Closing the rear of a servo motor, this bracket carries the rear bearing (59 N across, 87 N rearward) and is the base for encoder and cover; 30,000 a year, IP55. Measured from its joint with the housing, it centres in a bore 55 H6 and 3.9 deep with a 53 x 1 O-ring, holds a 19 x 6 bearing whose rear face lies 5.5 back and whose clamp plate has three M2.5 screws at radius 14.5 from 60°, and ends 7 back, where the encoder brings a 15.9 mm pilot, three M2.5 screws at radius 18.7 from 0° and a 2 mm peg at 150°. At radius 30.5, four M3 cap screws from 60° pass into the housing and four M3 from 30° hold the cover; a 2 mm pin stands 2.5 out of the housing at radius 29.6, 23°, and 8.5 mm screw heads must pass the corners, 24.7 from both centre lines.

The outline, bosses and recesses suit a die casting in A380; only seats, faces and holes are machined. What matters most is that the bearing runs true to the housing, so its seat and the 54.985 mm register are turned in one chucking.

The bearing's ring stands 0.2 mm out of its boss, so the clamp plate always bears on the ring. Its 87 N rearward thrust goes onto a floor 1.5 mm thick. A 16 mm hole through that floor also centres the encoder's pilot.

The O-ring's groove is 0.78 mm deep against the bore, which squeezes the 1 mm cord by 22%. Between the bosses the web is only 2.5 mm thick. Recesses 3.7 mm deep sink the 3 mm heads of the cap screws below the cover's joint. A 2.2 mm hole takes the pin, and the corners are cut back for the mounting screws.

CAD program (build123d, mm):

```python
"""Rear bracket."""

import math
from build123d import *

FLANGE = 60
MOUNT_PCD = 70
BRACKET_L = 7
BRACKET_HALF, BRACKET_CHANNEL = 29.6, 18.9
REAR_LIP = 1.5
SCREW_R = 30.5
BODY_SCREW_ANGLE, COVER_SCREW_ANGLE = 60, 30  # the first of four, one on each side of a channel
RECESS_R, RECESS_DEPTH = 3.1, 3.7
STOCK = 0.5
LEAD_IN = 0.4
CAST_FILLET = 0.8
OUTER_DRAFT = 1
ROOM_DRAFT = 2
BOSS_DRAFT = 3
M3_CLEAR = 3.4
M25 = 2.5
M3 = 3
REAR_OD = 19
BEARING_W = 6
SEAT_PLAY = 0.01
REAR_BOSS_H, REAR_BOSS_D, REAR_HOLE, WEB_T = 0.3, 25, 16, 2.5
BEARING_PROUD = 0.2  # the outer ring stands out of its boss, so that the springy retainer always bears on it
REAR_FLOOR = REAR_BOSS_H + BEARING_PROUD - BEARING_W
RETAINER_SCREW_R = 14.5
RETAINER_ANGLE = 60
LOBE_R = 3
REGISTER_D = 55
REGISTER_L = 3.6
REGISTER_PLAY = 0.015
BRACKET_ROOM_D = 50.4
GROOVE_W = 1.4
GROOVE_DEPTH = 0.78
GROOVE_Z = 1.6
BRACKET_PIN_OUT = 2.5
BRACKET_PIN_R = 29.6
BRACKET_PIN_ANGLE = 23
BRACKET_PIN_HOLE = 2.2
CARRIER_SCREW_R = 18.7
CARRIER_BOSS_D = 5.5
CARRIER_BOSS_H = 3
CLOCK_ANGLE = 150
CLOCK_HOLE = 2.2
CLOCK_DEPTH = 1.3
FAR = 45  # beyond the corners of any piece
MOUNT_XY = MOUNT_PCD / 2 * math.cos(math.radians(45))


def polar(r, angle):
    return r * math.cos(math.radians(angle)), r * math.sin(math.radians(angle))


def ring_of(r, count, first=0):
    return [polar(r, first + 360 / count * k) for k in range(count)]


def slope(length, angle):
    return length * math.tan(math.radians(angle))


BODY_SCREWS = ring_of(SCREW_R, 4, BODY_SCREW_ANGLE)
COVER_SCREWS = ring_of(SCREW_R, 4, COVER_SCREW_ANGLE)
RETAINER_SCREWS = ring_of(RETAINER_SCREW_R, 3, RETAINER_ANGLE)
CARRIER_SCREWS = ring_of(CARRIER_SCREW_R, 3)
CLOCK_PEG = polar(CARRIER_SCREW_R, CLOCK_ANGLE)
BRACKET_PIN = polar(BRACKET_PIN_R, BRACKET_PIN_ANGLE)


def turned(points):
    """The half section through (radius, z) points that a revolve turns about z."""
    with BuildSketch(Plane.XZ) as section:
        Polygon(*points, align=None)
    return section.sketch


def body_section(z, half, channel, lip):
    """The body's outline; each channel's root is centred on a mounting hole."""
    with BuildSketch(Plane.XY.offset(z)) as section:
        Rectangle(2 * half, 2 * half)
        with GridLocations(2 * channel + FLANGE / 2, 2 * channel + FLANGE / 2, 2, 2):
            RectangleRounded(FLANGE / 2, FLANGE / 2, MOUNT_XY - channel, mode=Mode.SUBTRACT)
        fillet([v for v in section.vertices() if max(abs(v.X), abs(v.Y)) > half - 0.01], lip)
    return section.sketch


def screw_notches(z, screws, radius):
    """A notch round each screw, open toward the side and the channel next to it."""
    reach = 10
    with BuildSketch(Plane.XY.offset(z)) as notches:
        with Locations([(x + math.copysign(reach - radius, x), y + math.copysign(reach - radius, y)) for x, y in screws]):
            RectangleRounded(2 * reach, 2 * reach, radius)
    return notches.sketch


def drilled_hole(d, depth):
    """A blind hole from z = 0 upward, with the drill's point."""
    with BuildPart() as hole:
        revolve(turned([(0, 0), (d / 2, 0), (d / 2, depth), (0, depth + slope(d / 2, 20))]), Axis.Z)
    return hole.part


def edges_at(part, z, within=FAR):
    """The edges that lie level at z, no further from the axis than within."""
    level = part.edges().filter_by_position(Axis.Z, z - 0.001, z + 0.001)
    return level.filter_by(lambda e: e.bounding_box().size.Z < 0.001 and math.hypot((e @ 0.5).X, (e @ 0.5).Y) < within)


REGISTER_R, REAR_SEAT_R = (REGISTER_D - REGISTER_PLAY) / 2, (REAR_OD + SEAT_PLAY) / 2
GROOVE_R = REGISTER_D / 2 - GROOVE_DEPTH
BRACKET_REGISTER = [(REGISTER_R - LEAD_IN, REGISTER_L), (REGISTER_R, REGISTER_L - LEAD_IN), (REGISTER_R, 0)]
BRACKET_POCKET = [(REAR_SEAT_R + LEAD_IN, REAR_BOSS_H), (REAR_SEAT_R, REAR_BOSS_H - LEAD_IN), (REAR_SEAT_R, REAR_FLOOR),
                  (REAR_HOLE / 2, REAR_FLOOR), (REAR_HOLE / 2, -BRACKET_L)]
BOSS_FACE_R = BRACKET_ROOM_D / 2 - 0.7


def bracket_casting():
    """Parted at the joint face; z = 0 on that face when machined."""
    web, top = WEB_T - BRACKET_L, REGISTER_L + STOCK
    with BuildPart() as casting:
        extrude(body_section(STOCK, BRACKET_HALF, BRACKET_CHANNEL, REAR_LIP), amount=-BRACKET_L - 2 * STOCK, taper=OUTER_DRAFT)
        extrude(screw_notches(RECESS_DEPTH - BRACKET_L, BODY_SCREWS, RECESS_R), amount=-BRACKET_L, taper=-BOSS_DRAFT, mode=Mode.SUBTRACT)
        with BuildSketch(Plane.XY.offset(STOCK)):
            Circle(REGISTER_D / 2 + STOCK)
        extrude(amount=REGISTER_L, taper=BOSS_DRAFT)
        fillet(edges_at(casting, STOCK, REGISTER_D / 2 + 2 * STOCK), STOCK)
        with BuildSketch(Plane.XY.offset(top)):
            Circle(BRACKET_ROOM_D / 2)
        extrude(amount=web - top, taper=BOSS_DRAFT, mode=Mode.SUBTRACT)
        with BuildSketch(Plane.XY.offset(REAR_BOSS_H + STOCK)) as boss:
            Circle(REAR_BOSS_D / 2)
            with PolarLocations(RETAINER_SCREW_R - LOBE_R, 3, RETAINER_ANGLE):
                SlotCenterToCenter(2 * LOBE_R, 2 * LOBE_R)
            fillet([v for v in boss.vertices() if abs(math.hypot(v.X, v.Y) - REAR_BOSS_D / 2) < 0.01 and abs(v.Y) > 0.01], 2 * CAST_FILLET)
        extrude(amount=web - REAR_BOSS_H - STOCK, taper=-BOSS_DRAFT)
        with BuildSketch(Plane.XY.offset(web + CARRIER_BOSS_H)):
            with Locations(CARRIER_SCREWS):
                Circle(CARRIER_BOSS_D / 2)
        extrude(amount=-CARRIER_BOSS_H, taper=-BOSS_DRAFT)
        fillet(edges_at(casting, web, BRACKET_ROOM_D / 2), CAST_FILLET)
        with BuildSketch(Plane.XY.offset(REAR_BOSS_H + STOCK)):
            Circle(REAR_OD / 2 - STOCK)
        extrude(amount=REAR_FLOOR - REAR_BOSS_H, taper=ROOM_DRAFT, mode=Mode.SUBTRACT)
        with BuildSketch(Plane.XY.offset(REAR_FLOOR + STOCK)):
            Circle(REAR_HOLE / 2 - STOCK)
        extrude(amount=-BRACKET_L, taper=BOSS_DRAFT, mode=Mode.SUBTRACT)
    return casting.part


groove = [(REGISTER_R, GROOVE_Z + GROOVE_W / 2), (GROOVE_R, GROOVE_Z + GROOVE_W / 2), (GROOVE_R, GROOVE_Z - GROOVE_W / 2), (REGISTER_R, GROOVE_Z - GROOVE_W / 2)]
with BuildPart() as bracket:
    add(bracket_casting())
    revolve(turned([(FAR, BRACKET_L), (FAR, 0), BRACKET_REGISTER[2], *groove[::-1], *BRACKET_REGISTER[1::-1], (BOSS_FACE_R, REGISTER_L), (BOSS_FACE_R, REAR_BOSS_H), *BRACKET_POCKET,
                    (FAR, -BRACKET_L), (FAR, -2 * BRACKET_L), (0, -2 * BRACKET_L), (0, BRACKET_L)]), Axis.Z, mode=Mode.SUBTRACT)
    with BuildSketch(Plane.XY.offset(-BRACKET_L)):
        for places, d in ((BODY_SCREWS, M3_CLEAR), (COVER_SCREWS, M3), ([*RETAINER_SCREWS, *CARRIER_SCREWS], M25)):
            with Locations(places):
                Circle(d / 2)
    extrude(amount=BRACKET_L + REAR_BOSS_H, mode=Mode.SUBTRACT)
    with Locations((*CLOCK_PEG, -BRACKET_L)):
        add(drilled_hole(CLOCK_HOLE, CLOCK_DEPTH), mode=Mode.SUBTRACT)
    with Locations(Pos(*BRACKET_PIN) * Rot(180, 0, 0)):
        add(drilled_hole(BRACKET_PIN_HOLE, BRACKET_PIN_OUT + STOCK), mode=Mode.SUBTRACT)

result = bracket.part
```
